At the foot of a folding stand's pole, this piece anchors the three braces that hold the legs. Measure from its underside, on the pole's axis. The pole is a steel tube of 14 mm, whose end sits 2.4 mm up and which is fixed here for good. The braces are 8 mm wide and 1.2 mm thick, with powder on both faces. Each turns on a 3.1 mm rivet at a radius of 19 mm and a height of 11 mm, 120° apart, and swings in its radial plane from level to almost upright. With the legs spread, each pulls outward with about 115 N. An 11.8 mm plastic head inside the tube must land on this piece when the pole is lowered. A year's need is 100,000.

Three forks, a socket and a floor can all come from one blank, so the hub is folded from 1.2 mm DC01 strip.

Three walls rise from the floor, 7.1 mm from the axis, which leaves 0.1 mm beside the tube. A 4 mm hole in each wall takes a plug weld. Each wall turns outward at both sides into an ear, and the ears of neighbouring walls make a fork. The gap of 1.6 mm takes the 1.2 mm brace with 0.2 mm on each face for powder.

The ears are rounded at 5 mm about their 3.4 mm rivet holes, which leaves 3.3 mm of metal. Two ears share the pull: 115 / (2 × 3.1 × 1.2) = 15 MPa of bearing pressure.

The floor has a 6 mm hole, so the 11.8 mm head lands on the metal around it.

The model, in CadQuery:

```python
"""Hub."""

from math import cos, dist, radians, sin
import cadquery as cq

THIN = 1.2
COAT = 0.2  # room between two powder-coated faces
LAYER = THIN + COAT
BEND_R = 1.2
RIVET_HOLE = 3.4
LOWER_D = 14
PIVOT_R = 19
HUB_PIVOT_Z, HUB_EAR = 11, 5
HUB_NECK, HUB_HOLE = 12, 6  # the hub's floor, on which the lowered pole lands
HUB_IN, PLUG_D = LOWER_D / 2 + 0.1, 4  # each wall is plug-welded to the bare tube
HUB_OUT = HUB_IN + THIN


def rotated(x, y, angle):
    """Point turned about the hub's axis."""
    a = radians(angle)
    return (x * cos(a) - y * sin(a), x * sin(a) + y * cos(a))


def corner(x, layer):
    """Point at which a face of the wall turns into a face of the ear."""
    r = (x - layer * cos(radians(30))) / sin(radians(30))
    return rotated(r, -layer, 60)


NEAR, FAR = LAYER - THIN / 2, LAYER + THIN / 2  # the ear's two faces, from the plane between two ears
HUB_SIDE = [
    corner(HUB_IN, NEAR),
    rotated(PIVOT_R + HUB_EAR, -NEAR, 60),
    rotated(PIVOT_R + HUB_EAR, -FAR, 60),
    corner(HUB_OUT, FAR),
]
HUB_SECTION = HUB_SIDE + [(x, -y) for x, y in HUB_SIDE[::-1]]

# one wall and its two ears, facing +x
wall = (
    cq.Workplane("XY", origin=(0, 0, HUB_PIVOT_Z))
    .polyline(HUB_SECTION)
    .close()
    .extrude(HUB_EAR, both=True)
)
for x, radius in ((HUB_OUT, BEND_R), (HUB_IN, BEND_R + THIN)):
    wall = wall.edges("|Z").filter(lambda e: abs(e.Center().x - x) < 0.01).fillet(radius)

# rivet hole and the waste around the ear's round end
ear_cut = (
    cq.Workplane("XZ", origin=(PIVOT_R, 0, HUB_PIVOT_Z))
    .circle(RIVET_HOLE / 2)
    .moveTo(0, HUB_EAR)
    .threePointArc((HUB_EAR, 0), (0, -HUB_EAR))
    .lineTo(2 * HUB_EAR, -HUB_EAR)
    .lineTo(2 * HUB_EAR, HUB_EAR)
    .close()
    .extrude(2 * LAYER, both=True)
)
for turn in (-60, 60):
    wall = wall.cut(ear_cut.rotate((0, 0, 0), (0, 0, 1), turn))

neck = (
    cq.Workplane("XZ")
    .moveTo(HUB_IN - BEND_R - THIN, 0)
    .lineTo(HUB_IN - BEND_R, 0)
    .tangentArcPoint((HUB_OUT, THIN + BEND_R), relative=False)
    .lineTo(HUB_OUT, HUB_PIVOT_Z)
    .lineTo(HUB_IN, HUB_PIVOT_Z)
    .lineTo(HUB_IN, THIN + BEND_R)
    .tangentArcPoint((HUB_IN - BEND_R, THIN), relative=False)
    .lineTo(HUB_IN - BEND_R - THIN, THIN)
    .close()
    .extrude(HUB_NECK / 2, both=True)
)
notch = (HUB_NECK / 2, HUB_PIVOT_Z - HUB_EAR)
wall = (
    wall.union(neck)
    .edges("|X")
    .filter(lambda e: dist((abs(e.Center().y), e.Center().z), notch) < 0.01)
    .fillet(BEND_R)
)
wall = wall.cut(
    cq.Workplane("YZ", origin=(0, 0, HUB_PIVOT_Z)).circle(PLUG_D / 2).extrude(2 * HUB_IN)
)

hub = (
    cq.Workplane("XY")
    .polyline([rotated(HUB_IN - BEND_R, y, a) for a in (60, 180, 300) for y in (-HUB_NECK / 2, HUB_NECK / 2)])
    .close()
    .extrude(THIN)
    .cut(cq.Workplane("XY").circle(HUB_HOLE / 2).extrude(THIN))
)
for turn in (60, 180, 300):
    hub = hub.union(wall.rotate((0, 0, 0), (0, 0, 1), turn))

result = hub
```
